Two leads in a solar toy car each need an end that a child can connect to the panel without solder.

Datum: the panel's underside, on the axis of the terminal screw. The contact pad there is 5 × 5 mm. The tab goes in through a slot in the plastic holder's end wall, 4.4 mm wide, whose inner face is 4 mm from the screw. Under the panel is a pocket 4.2 mm wide and 2.1 mm deep, running on 6.3 mm past the screw. The 2.3 mm screw comes from below; its flat end is 1.7 mm across and, when seated, stands 1.3 mm below the panel.

The lead is 1.2 mm across its insulation, with 0.15 mm² of stranded copper, and carries 0.13 A at 1 V. Contact must last although plastic creeps, and a tug on the lead must not pull the tab out. We use 200,000 a year.

A flat tab under a screw loses its pressure as the holder creeps, so this one is a spring. It is stamped from 0.3 mm C260 brass, and the 3.6 mm wide paddle is folded back in two square bends into a leaf 5.6 mm long. The paddle touches the pad and the screw presses on the leaf, closing it by about 0.5 mm. I estimate a contact force near 3 N, to be tested.

The fold is 1.8 mm thick and fits the pocket. The seated screw leaves only 1.3 mm, so the fold lies trapped behind it and a tug cannot draw the tab out.

At the other end, one pair of wings is rolled into the copper, leaving about 0.13 mm² for 0.15 mm² of strands, so they are squeezed tight. A second pair closes to 1.1 mm on the 1.2 mm insulation and takes the bending. The tab is tinned before crimping, to keep the contact clean.

CAD program (CadQuery, mm):

```python
"""Lead tab. As crimped: one pair of wings is rolled into the copper, and one is closed round the insulation.

The leaf is drawn as the seated screw holds it, closed by 6 degrees. Bend it parallel to the paddle, or it has no spring left to press with.
The origin lies on the panel's underside, 5.55 mm past the screw's axis; +Y points on into the pocket and +Z down, away from the panel.
"""

from math import cos, radians, sin
import cadquery as cq

TAB_T, PADDLE_W, PADDLE_L = 0.3, 3.6, 6.5
FOLD_R = 0.35
FOLD_FLAT = 0.5
LEAF_L = 5.6
LEAF_CLOSED = 6
TAB_NECK_L, CRIMP_L, CRIMP_R, CRIMP_SEAM = 0.6, 1.8, 0.1, 0.02  # closed to 0.127 mm2 on the lead's 0.15 mm2 of copper
WRAP_GAP, WRAP_L, WRAP_D = 0.7, 1.2, 1.1  # a second pair of wings is closed on the insulation
TAB_NECK_W = 2 * (CRIMP_R + TAB_T) + CRIMP_SEAM
CRIMP_Y = (-PADDLE_L - TAB_NECK_L, -PADDLE_L - TAB_NECK_L - CRIMP_L)
WRAP_Y = (CRIMP_Y[1] - WRAP_GAP, CRIMP_Y[1] - WRAP_GAP - WRAP_L)
SIDES = (-1, 1)


def tab_strip():
    """Paddle, leaf and the spine under the wings. The paddle's contact face is z = 0, and the centres of the fold's two bends lie over y = 0."""
    outer = FOLD_R + TAB_T
    upper = outer + FOLD_FLAT
    c, s = cos(radians(LEAF_CLOSED)), sin(radians(LEAF_CLOSED))

    def leaf(along, r):
        """A point of the leaf, by its distance from the fold and from the upper bend's centre."""
        return (-along * c - r * s, upper - along * s + r * c)

    strip = (
        cq.Workplane("YZ")
        .moveTo(-PADDLE_L, 0)
        .lineTo(0, 0)
        .tangentArcPoint((outer, outer), relative=False)
        .lineTo(outer, upper)
        .tangentArcPoint(leaf(0, outer), relative=False)
        .lineTo(*leaf(LEAF_L, outer))
        .lineTo(*leaf(LEAF_L, FOLD_R))
        .lineTo(*leaf(0, FOLD_R))
        .tangentArcPoint((FOLD_R, upper), relative=False)
        .lineTo(FOLD_R, outer)
        .tangentArcPoint((0, TAB_T), relative=False)
        .lineTo(-PADDLE_L, TAB_T)
        .close()
        .extrude(PADDLE_W / 2, both=True)
    )
    spine = cq.Workplane("XY", origin=(0, WRAP_Y[1], 0)).box(
        TAB_NECK_W, -PADDLE_L - WRAP_Y[1], TAB_T, centered=(True, False, False)
    )
    return strip.union(spine)


half = TAB_NECK_W / 2
tab = tab_strip()

under_wings = (
    cq.Workplane("XZ", origin=(0, CRIMP_Y[0], 0))
    .rect(TAB_NECK_W, 2 * (CRIMP_R + TAB_T))
    .extrude(CRIMP_L)
)
for side in SIDES:
    wing = (
        cq.Workplane("XZ", origin=(side * half, CRIMP_Y[0], CRIMP_R + TAB_T))
        .circle(CRIMP_R + TAB_T)
        .circle(CRIMP_R)
        .extrude(CRIMP_L)
        .cut(under_wings)
    )
    tab = tab.union(wing)

wrap_plane = cq.Workplane("XZ", origin=(0, WRAP_Y[0], WRAP_D / 2 + TAB_T))
seam = wrap_plane.rect(CRIMP_SEAM, WRAP_D + TAB_T, centered=(True, False)).extrude(WRAP_L)
wrap = (
    cq.Workplane("XZ", origin=(0, WRAP_Y[0], WRAP_D / 2 + TAB_T))
    .circle(WRAP_D / 2 + TAB_T)
    .circle(WRAP_D / 2)
    .extrude(WRAP_L)
    .cut(seam)
)

result = tab.union(wrap)
```
